- The −x half of a robot forearm's upper end. It rolls on an equal cheek of the upper arm, centre 70 mm above, and holds the forearm's twist shaft.
- Datum: own rolling centre; y backward, z up the arm. Places are (y, z).
- The upper cheek spans x = −7.5 to −24; a link between both centres reaches x = −2.5.
- Ø8 axles along x at (0, 0), (28, −46), (34.5, −73). From x = −25 outward the first two carry pulleys on clamped bearings, the third a free roller.
- Ø6 sheave screws at (−25, −26) and (25, 26), up to 1 kN each on this half; sheaves reach x = −4.05.
- Two 25 × 37 × 7 bearings about z, at z = −50 to −43 and −72 to −65, shared with the +x half. An M5 screw from there arrives at (−23.5, −58).
- Crossed 1.5 mm steel cords: a 6 × 6 barrel at x = −13, an M3 stud at x = −19.
- Plate at y = 48: M4 at x = −15, z = −62 and −14.
- Stops the forearm's lug, radius 31 to 39, at 7 N m.
- The forearm's Ø53 cord drum turns below, its top at z = −75.
- A cover is held to the outer face by 2.9 mm tapping screws at (−8, −35) and (8, −58).
- 8 a year.

Bearing seats, a rolling track and cord anchors have to sit true to one another in one small piece. I print it in PA12 powder, ream the holes for axles and sheave screws, then mill the track and both half seats.

The track's radius is 34.98 mm, so two cheeks together measure 69.96 mm and roll freely under a 70 mm link. Grooves in it take the crossed cords. The barrel's pocket slants so that the cord pulls it in, and the stud passes a lug with room for nuts on both sides.

The inner face stops 0.2 mm short of the middle. The M5 screw in front and the axle at (28, −46) can thus draw the halves together. The axle at (34.5, −73) can't: its end screws stop on the axle itself and leave the roller 0.45 mm of play. With these alone, nothing behind would draw the halves tight on the lower bearing. A second M5 screw therefore passes at (23.5, −58), midway between the bearings like the first, with the same hole and nut pocket in this half. I ask the +x half's designer for its other end: a 5.5 mm hole, and a 9.4 mm counterbore that seats the head at x = 16. The screw is tightened before the pulleys go on, as the one at (28, −46) covers it.

At 1 kN a sheave screw presses on 6 × 10.7 mm of nylon, 16 MPa. The outer face is recessed by 3 mm on both sides of a rib. A lug below meets the forearm's: 7 N m at a radius of 35 mm is 200 N.

CAD program (build123d, mm):

```python
"""Base nut half."""

import math
from functools import cache
from build123d import *

ELBOW_Z, ROLL_R = -302, 35
FOREARM_Z = ELBOW_Z - 2 * ROLL_R
CLEAR = {2: 2.4, 2.5: 2.9, 3: 3.4, 4: 4.5, 5: 5.5}
HEAD_ROOM = {2: 4.4, 3: 6.4, 4: 7.6, 5: 9.4}
TAP_PILOT = 2.3
INSERT = {3: 4, 4: 5}  # holes for heat-set inserts
PRINT_PLAY = 0.2
METAL_PRESS = 0.02
SLIDE = 0.04
BEARINGS = {"685": (5, 11, 5), "686": (6, 13, 5), "688": (8, 16, 5), "6800": (10, 19, 5), "6801": (12, 21, 5), "6804": (20, 32, 7), "6805": (25, 37, 7)}
PIVOT = (6, 12)
PIVOT_HEAD = (10, 4.5)
CHEEK_IN, CHEEK_OUT, TRACK_RADIUS, AXLE_BOSS_D = 7.5, 24, ROLL_R - 0.02, 10.5
CHEEK_RECESS = [(-27, 16, 3), (-27, -27, 27), (4, -27, 3), (16, -18, 3), (16, -10, 3), (-10, 16, 3)]
CHEEK_RIB = [(-8, -5), (-5, -8), (-18.5, -21.5), (-21.5, -18.5)]
RECESS_DEPTH = 3
SHEAVE_AT = (25, 26)
SHEAVE_W = 4
SHEAVE_PITCH = 4.1
SHEAVE_PLAY = 0.3
SHEAVE_SEAT = 15.1
CORD_LANES = [SHEAVE_PITCH * (1 - k / 2) for k in range(5)]
TIE_D = 9
BAND_X, BAND_D, BAND_END = (13, 19), 1.5, 22
NIPPLE, NIPPLE_AT = (6, 6), (11, -29.5)  # the barrel on one end of a crossed cord
STUD = (3, 30)
STUD_Y = -35.5
STUD_LUG = (10, 4, 8)
WASHER = (3.2, 7, 0.5)
LINK_T = 5
LINK_PLAY = 0.3
AXLE_BORE = 8 + SLIDE
PULLEY_X = 25
THIRD_PULLEY, GUIDE_ROLLER, CLAMP_BOLTS, CLAMP_SEAT = (28, -46), (34.5, -73), [(-23.5, -58), (23.5, -58)], 16
TWIST_BEARINGS_Z = (-422, -444)
DRUM_TOP_Z = -447
BASE_TOP, BASE_FLOOR, BASE_FRONT, BASE_BACK, BASE_SLIT = -37, DRUM_TOP_Z + 2 - FOREARM_Z, -31, 42, 0.4
BASE_TAIL = [(TRACK_RADIUS, 8, 20), (BASE_BACK, -8, 20), (BASE_BACK, BASE_TOP - 4), (BASE_FRONT, BASE_TOP - 4), (-TRACK_RADIUS, BASE_TOP + 4, 8)]
BASE_HOUSING = [(BASE_BACK, BASE_TOP), (BASE_BACK, BASE_FLOOR - 7, 6), (27.5, BASE_FLOOR - 7, 6), (27.5, BASE_FLOOR), (BASE_FRONT, BASE_FLOOR, 3), (BASE_FRONT, BASE_TOP)]
TWIST_STOP, TWIST_LUG_W, TWIST_STOP_Y = (31, 39), 8, 6  # a lug on the forearm meets one on each base half at 93 degrees: radii, width, the latter's face
TRUSS_Y = 48
TRUSS_Z = -412
TRUSS_HOLES = [(x, z) for x in (-15, 15) for z in (-22, 26)]
COLLAR_POSTS = [(-8, -407), (8, -430)]
CUT = Mode.SUBTRACT


def rod(d, a, b, end_d=None):
    """A round bar or cone from point a to point b."""
    a, b = Vector(a), Vector(b)
    plane = Plane(a, z_dir=b - a)
    return Solid.make_cylinder(d / 2, (b - a).length, plane) if end_d is None else Solid.make_cone(d / 2, end_d / 2, (b - a).length, plane)


def spot(axis, level, u, v):
    """The point at that level along an axis; u and v are the two other coordinates in the order x, y, z."""
    return {"X": (level, u, v), "Y": (u, level, v), "Z": (u, v, level)}[axis]


def rods(axis, a, b, d, places=((0, 0),)):
    """Round bars along an axis from level a to level b."""
    return [rod(d, spot(axis, a, *p), spot(axis, b, *p)) for p in places]


def flat_list(shapes):
    return [shape for entry in shapes for shape in (entry if isinstance(entry, list) else [entry])]


def cut(*shapes):
    add(flat_list(shapes), mode=CUT)


def block(x0, x1, y0, y1, z0, z1):
    low, high = Vector(min(x0, x1), min(y0, y1), min(z0, z1)), Vector(max(x0, x1), max(y0, y1), max(z0, z1))
    return Solid.make_box(*(high - low), Plane(low))


def corners(points, r=0):
    """Start, middle, end and radius of each corner of a polygon of (u, v) or (u, v, radius)."""
    out = []
    for before, here, after in zip(points[-1:] + points[:-1], points, points[1:] + points[:1]):
        radius, p = here[2] if len(here) > 2 else r, Vector(here[:2])
        u, v = (Vector(before[:2]) - p).normalized(), (Vector(after[:2]) - p).normalized()
        half = math.radians(u.get_angle(v)) / 2
        leg, middle = radius / math.tan(half), radius / math.sin(half) - radius
        out.append((p + u * leg, p + (u + v).normalized() * middle, p + v * leg, radius) if radius else (p, p, p, 0))
    return out


def outline(axis, level, points, r=0):
    """A closed sketch with rounded corners, square to an axis."""
    bends = [[spot(axis, level, p.X, p.Y) for p in c[:3]] + [c[3]] for c in corners(points, r)]
    edges = []
    for (a, m, b, radius), following in zip(bends, bends[1:] + bends[:1]):
        if radius:
            edges.append(Edge.make_three_point_arc(a, m, b))
        if math.dist(b, following[0]) > 1e-6:
            edges.append(Edge.make_line(b, following[0]))
    return Wire(edges)


def slab(axis, a, b, points, r=0):
    """That sketch, extruded from level a to level b."""
    return Solid.extrude(Face(outline(axis, a, points, r)), Vector(spot(axis, b - a, 0, 0)))


def circle(pattern, start=0, centre=(0, 0)):
    """The places of a bolt circle (diameter, count)."""
    d, count = pattern
    turns = [math.radians(start + 360 * k / count) for k in range(count)]
    return [(centre[0] + d / 2 * math.cos(t), centre[1] + d / 2 * math.sin(t)) for t in turns]


def nut_pocket(a, b, y, z):
    """Takes an M5 nut, along x."""
    return slab("X", a, b, circle((9.5, 6), 0, (y, z)))


def sheave_places(up):
    """Front and back sheave of the upper (1) or lower (-1) cheeks."""
    return [(-SHEAVE_AT[0], up * SHEAVE_AT[1]), (SHEAVE_AT[0], -up * SHEAVE_AT[1])]


def sheave_lanes(up):
    return CORD_LANES[up < 0:-1:2]


def cheek(side, up, tail):
    """One rolling cheek about its centre: track with grooves for the crossed cords, their anchors, ribbed recess, axle bosses.
    Each cord hooks its nipple into a pocket of one cheek, which its pull draws it into, and is tightened and locked by two nuts on the other cheek's lug."""
    r, root, (stud_x, nipple_x) = TRACK_RADIUS, ROLL_R - BAND_D - 0.3, (side * x for x in BAND_X[::up])
    (y, z), half, (lug_w, lug_reach, lug_h) = NIPPLE_AT, NIPPLE[0] / 2 + PRINT_PLAY, STUD_LUG
    flip = lambda points: [(p[0], up * p[1], *p[2:]) for p in points]
    groove = flip([(-r - 1, BAND_END), (-r - 1, -r - 1), (BAND_END, -r - 1), (BAND_END, -root), (-root, -root, root), (-root, BAND_END)])
    ramp = flip([(-1, -r - 1), (-1, -root), (3, -root, 10), (y, z + 1), (y, -r - 1)])
    slant = half * math.sqrt(2)
    pocket = flip([(y - slant, z, half - 0.01), (y, z + slant, half - 0.01), (y + 10, z + slant - 10), (y + 10 - slant, z - 10)])
    lug = flip([(STUD_Y - lug_reach, BAND_END, 0.4), (3 - r, BAND_END), (3 - r, BAND_END + lug_h), (STUD_Y - lug_reach, BAND_END + lug_h, 0.4)])
    with BuildPart() as part:
        add(slab("X", side * CHEEK_IN, side * CHEEK_OUT, flip([(-r, -r, r), (r, -r, 10)]) + tail))
        chamfer(part.faces().sort_by(Axis.X)[-1 if side > 0 else 0].edges(), 1)
        cut([slab("X", side * x - 1, side * x + 1, groove) for x in BAND_X])
        cut(slab("X", nipple_x - 1, nipple_x + 1, ramp), slab("X", nipple_x - NIPPLE[1] / 2 - PRINT_PLAY, nipple_x + NIPPLE[1] / 2 + PRINT_PLAY, pocket))
        add(slab("X", stud_x - lug_w / 2, stud_x + lug_w / 2, lug))
        cut(rods("Z", up * (BAND_END - STUD[1] - 2.5), up * 45, WASHER[0], [(stud_x, STUD_Y)]), rods("Z", up * (BAND_END + lug_h), up * 45, WASHER[1] + 1.4, [(stud_x, STUD_Y)]))
        cut(block(stud_x - lug_w / 2 - 0.5, stud_x + lug_w / 2 + 0.5, -r - 1, STUD_Y + 3.6, up * (BAND_END - 3), up * BAND_END))  # for the lock nut and its spanner
        cut(slab("X", side * (CHEEK_OUT - RECESS_DEPTH), side * CHEEK_OUT, flip(CHEEK_RECESS)))
        add(slab("X", side * (CHEEK_OUT - RECESS_DEPTH), side * CHEEK_OUT, flip(CHEEK_RIB)))
        add(rods("X", side * (LINK_T / 2 + LINK_PLAY), side * PULLEY_X, AXLE_BOSS_D) + rods("X", side * CHEEK_IN, side * CHEEK_OUT, 22))
        add(rods("X", side * (max(side * x for x in sheave_lanes(up)) + SHEAVE_W / 2 + SHEAVE_PLAY), side * CHEEK_IN, TIE_D, sheave_places(up)))  # bosses that place the sheaves
    return part.part


def sheave_holes(up):
    """For the shoulder screws, their heads and their nuts."""
    sheaves = sheave_places(up)
    return rods("X", -30, 30, PIVOT[0] + SLIDE, sheaves) + rods("X", SHEAVE_SEAT, 30, PIVOT_HEAD[0] + 0.6, sheaves) + [nut_pocket(-30, -SHEAVE_SEAT, *s) for s in sheaves]


def base_half(side):
    """A lower cheek with half of the housing for the twist bearings, about the lower rolling centre."""
    _, seat_d, seat_w = BEARINGS["6805"]
    axles, (near, far), face = [THIRD_PULLEY, GUIDE_ROLLER], TWIST_STOP, TWIST_STOP_Y
    studs = [(x, TRUSS_Z - FOREARM_Z + z) for x, z in TRUSS_HOLES if x * side > 0]
    stop = [(CHEEK_OUT - 1, BASE_FLOOR), (near, BASE_FLOOR), (near, BASE_FLOOR - 8), (far, BASE_FLOOR - 8), (far, BASE_FLOOR + 8, 6), (CHEEK_OUT - 1, BASE_FLOOR + 8)]
    with BuildPart() as part:
        add([cheek(side, -1, BASE_TAIL), slab("X", side * BASE_SLIT / 2, side * CHEEK_OUT, BASE_HOUSING)])
        add(rods("X", side * BASE_SLIT / 2, side * PULLEY_X, AXLE_BOSS_D, axles) + rods("Y", BASE_BACK - 4, TRUSS_Y, 10, studs))
        add(slab("Y", face, face + TWIST_LUG_W, [(side * p[0], *p[1:]) for p in stop]))  # the forearm's stop
        for z in TWIST_BEARINGS_Z:  # clamp bolts in front and behind, and the upper axle, draw the halves across the slit, tight on both bearings
            cut(rods("Z", z - FOREARM_Z, z - FOREARM_Z + seat_w, seat_d - METAL_PRESS))
        cut(rods("Z", BASE_FLOOR, BASE_TOP - 1.5, seat_d - 4), rods("Z", BASE_TOP - 2, BASE_TOP, 14))  # room for the shaft, way for the leads
        cut(rods("X", -30, 30, AXLE_BORE, [(0, 0)] + axles), sheave_holes(-1), rods("X", -30, 30, CLEAR[5], CLAMP_BOLTS))
        cut(rods("X", CLAMP_SEAT, 30, HEAD_ROOM[5], CLAMP_BOLTS), [nut_pocket(-30, -CLAMP_SEAT, *bolt) for bolt in CLAMP_BOLTS])
        cut(rods("Y", TRUSS_Y - 9, TRUSS_Y, INSERT[4], studs))
        cut(rods("X", side * (CHEEK_OUT - 9), side * 30, TAP_PILOT, [(y, z - FOREARM_Z) for y, z in COLLAR_POSTS]))
    return part.part


@cache
def make_base_nut_half():
    return base_half(-1)


result = make_base_nut_half()
```
